The fixed half of a friction joint that tilts an X-ray source below a hand grip. Measured from the tilt axis:
- grip: 40 across, its end face 63 above; an M6 screw on its axis enters 18 and clamps it; a 4 mm dowel stands 6 out, 9.5 to the left as seen from the holder's side
- tilt pin: 20 across, right through; friction washers 38 across lie on both faces, which must be 16 apart and centred on the grip's axis; a spring presses them with 1,000 N
- the source's holder turns ±90° against one face; a 4 mm stop pin standing 5 out of that face at radius 22.5, on the grip's side, runs in its slot

The holder's boss is 53 across. The joint carries about 2.5 kg. It is wiped clean, and there are no loose parts allowed over a wound. 60 a year.

Both faces rub, so they must be flat and parallel, which plate milled to 16 gives. 6061 is ample: 1,000 N over a washer's 800 mm² is little more than 1 N/mm².

The lower end is a disc 54 across, which covers the washers and matches the holder's boss. From there straight flanks run up to the grip and narrow to less than 30, so the joint blends into the handle.

The 20 mm bore only guides the pin; the spring does the holding. The stop pin's hole is 7 deep and grips it. At radius 22.5 the pin passes outside the washer, whose edge is at 19, so the washer needs no notch.

In the top end an M6 thread 20 deep takes the grip's screw, and a slip hole beside it fits over the dowel. One screw and one dowel are enough: the screw clamps, and the dowel keeps the arm from turning.

CAD program (FreeCAD, mm):

```python
"""Holder arm. y runs up the grip's axis; the tilt axis runs along z at y = -375, and the holder turns against the face at z = -8."""

import math
import FreeCAD as App
import Part
from FreeCAD import Vector

PITCH_OF = {3: 0.5, 4: 0.7, 5: 0.8, 6: 1, 8: 1.25, 10: 1.5, 12: 1.75}
CORE_OF = {3: 2.5, 4: 3.3, 5: 4.2, 6: 5, 8: 6.8, 10: 8.5, 12: 10.2}
LEAD_IN = 0.5
PIN_GRIP, PIN_SLIP = {4: 3.99, 6: 5.99, 8: 7.98, 10: 9.98, 12: 11.98, 15: 14.99}, {4: 4.02, 8: 8.02, 10: 10.02, 12: 12.03, 16: 16.02}  # reamed holes that grip a pin, and that slip over it
GRIP_T = 16
GRIP_Y = (-216, -312)
GRIP_NECK = 28
GRIP_DOWEL = 9.5
TILT_Y = -375
TILT_R = 27
TILT_STOP_R = 22.5
TILT_PIN = 20
UP = Vector(0, 0, 1)
DOWN = Vector(0, 0, -1)
DOWN_GRIP = Vector(0, -1, 0)


def hole(shape, point, way, d, depth):
    """A hole that starts at point and runs along way."""
    return shape.cut(Part.makeCylinder(d / 2, depth, point, way))


def seat(shape, point, way, d, depth):
    """A bore with a lead-in."""
    shape = hole(shape, point, way, d, depth)
    return shape.cut(Part.makeCone(d / 2 + LEAD_IN, d / 2, LEAD_IN, point, way))


def tapped(shape, point, way, d, depth):
    shape = hole(shape, point, way, d, depth)
    return hole(shape, point, way, CORE_OF[d], depth + 2 * PITCH_OF[d])


neck = GRIP_NECK / 2

# The flanks touch the round end and a circle of radius neck - 0.5 that lies 4 beyond the grip's face
lean = math.asin((TILT_R - (neck - 0.5)) / (GRIP_Y[1] + 4 - TILT_Y))
rim_x = TILT_R * math.cos(lean)
rim_y = TILT_Y + TILT_R * math.sin(lean)
end_x = (TILT_R - (GRIP_Y[1] - TILT_Y) * math.sin(lean)) / math.cos(lean)

z = -GRIP_T / 2
end_left, end_right = Vector(-end_x, GRIP_Y[1], z), Vector(end_x, GRIP_Y[1], z)
rim_left, rim_right = Vector(-rim_x, rim_y, z), Vector(rim_x, rim_y, z)
outline = Part.Wire([
    Part.LineSegment(end_right, end_left).toShape(),
    Part.LineSegment(end_left, rim_left).toShape(),
    Part.Arc(rim_left, Vector(0, TILT_Y - TILT_R, z), rim_right).toShape(),
    Part.LineSegment(rim_right, end_right).toShape(),
])
part = Part.Face(outline).extrude(Vector(0, 0, GRIP_T))

part = seat(part, Vector(0, TILT_Y, GRIP_T / 2), DOWN, TILT_PIN, GRIP_T)
part = hole(part, Vector(0, TILT_Y + TILT_STOP_R, -GRIP_T / 2), UP, PIN_GRIP[4], 7)
part = tapped(part, Vector(0, GRIP_Y[1], 0), DOWN_GRIP, 6, 20)
part = hole(part, Vector(GRIP_DOWEL, GRIP_Y[1], 0), DOWN_GRIP, PIN_SLIP[4], 7)

result = part
Part.show(result)
```
